Two identical knobs set the stroke and the rate of a dosing pump, so 300 are needed a year.

Measured from the pump's front face:
- Each shaft is 5.96 mm thick and ends 12 mm out.
- One shaft is round. The other has a flat, 1.5 mm from its axis, between 5 and 12 mm out; the scale must be read on the side opposite the flat.
- Under the knob lie a dial, 1 mm thick, and on one shaft a nut that ends 3 mm out. The knob starts at 3.5 mm. The round shaft is a screw: over its one turn it draws its knob in by 1.25 mm, to 2.25 mm.
- Dials are 19 and 25 mm across, with their marks at the edge.
- Turned with wet gloves; must not slip on its shaft.

Wet gloves need something to grip, and the dial needs a pointer. Both are in the outline: a 14 mm body with six shallow flutes, 0.6 mm deep, and a nose that reaches about 10 mm from the axis. That brings it to the marks of the 25 mm dial, which begin 10 mm from the axis. On the 19 mm dial the marks lie between 7 and 9 mm, so the nose hides the very mark it points to and stands 0.5 mm over the rim. The designer of that dial is therefore asked to make it 25 mm across as well, with its marks from 10 to 12 mm; the nose is drawn for that size. The two shafts are 31.6 mm apart, so the larger dials still clear each other by 6.6 mm.

The whole outline is milled in one go from 6061 bar. With 300 a year, a mould for so small a piece is not needed.

The bore is 6 mm and 9.5 mm deep, for the 8.5 mm of shaft that reaches into the knob. It stays blind, so the 13 mm high knob has a closed face.

An M3 set screw enters opposite the pointer, 5 mm above the base. That is 8.5 mm from the pump's face, in the middle of the flat, so tightening it also points the knob the right way. On the round shaft the knob is set to its dial by hand before the screw is tightened.

The part in FreeCAD (millimetres):

```python
"""Knob. Fluted, with its pointer along X; z = 0 is its base, 3.5 mm out from the pump's face, and Z points away from the pump."""

import math
import FreeCAD as App
import Part
from FreeCAD import Vector

UP = Vector(0, 0, 1)
RIGHT = Vector(1, 0, 0)


def polar(radius, degrees):
    return Vector(radius * math.cos(math.radians(degrees)), radius * math.sin(math.radians(degrees)), 0)


KNOB_D = 14
KNOB_L = 13
POINTER_R = 10  # where the marks of a 25 mm dial begin
TIP_R = 0.8


def hole(part, places, d, depth, pointed=False):
    """Goes into the face from each place; a blind drilled hole keeps the drill's point."""
    for point, way in places:
        part = part.cut(Part.makeCylinder(d / 2, depth, point, way))
        if pointed:
            part = part.cut(Part.makeCone(d / 2, 0, d / 2 / math.tan(math.radians(59)), point + way * depth, way))
    return part


touch = math.degrees(math.acos(KNOB_D / 2 / (POINTER_R + 0.4)))
# The pointer's flats are tangent to the knob and to its rounded tip
tip = Vector(POINTER_R + 0.4 - TIP_R / math.cos(math.radians(touch)), 0, 0)
low, high = polar(KNOB_D / 2, -touch), polar(KNOB_D / 2, touch)
tip_low, tip_high = tip + polar(TIP_R, -touch), tip + polar(TIP_R, touch)
plan = Part.Wire([
    Part.LineSegment(low, tip_low).toShape(),
    Part.Arc(tip_low, tip + Vector(TIP_R, 0, 0), tip_high).toShape(),
    Part.LineSegment(tip_high, high).toShape(),
    Part.Arc(high, Vector(-KNOB_D / 2, 0, 0), low).toShape(),
])
knob = Part.Face(plan).extrude(UP * KNOB_L)

flute = Part.makeCylinder(2.5, KNOB_L + 2, Vector(KNOB_D / 2 + 1.9, 0, -1))
for a in (70, 110, 150):
    for s in (-1, 1):
        knob = knob.cut(flute.rotated(Vector(0, 0, 0), UP, s * a))

knob = hole(knob, [(Vector(0, 0, 0), UP)], 6, 9.5, pointed=True)
knob = hole(knob, [(Vector(-KNOB_D / 2, 0, 5), RIGHT)], 3, KNOB_D / 2)

result = knob
Part.show(result)
```
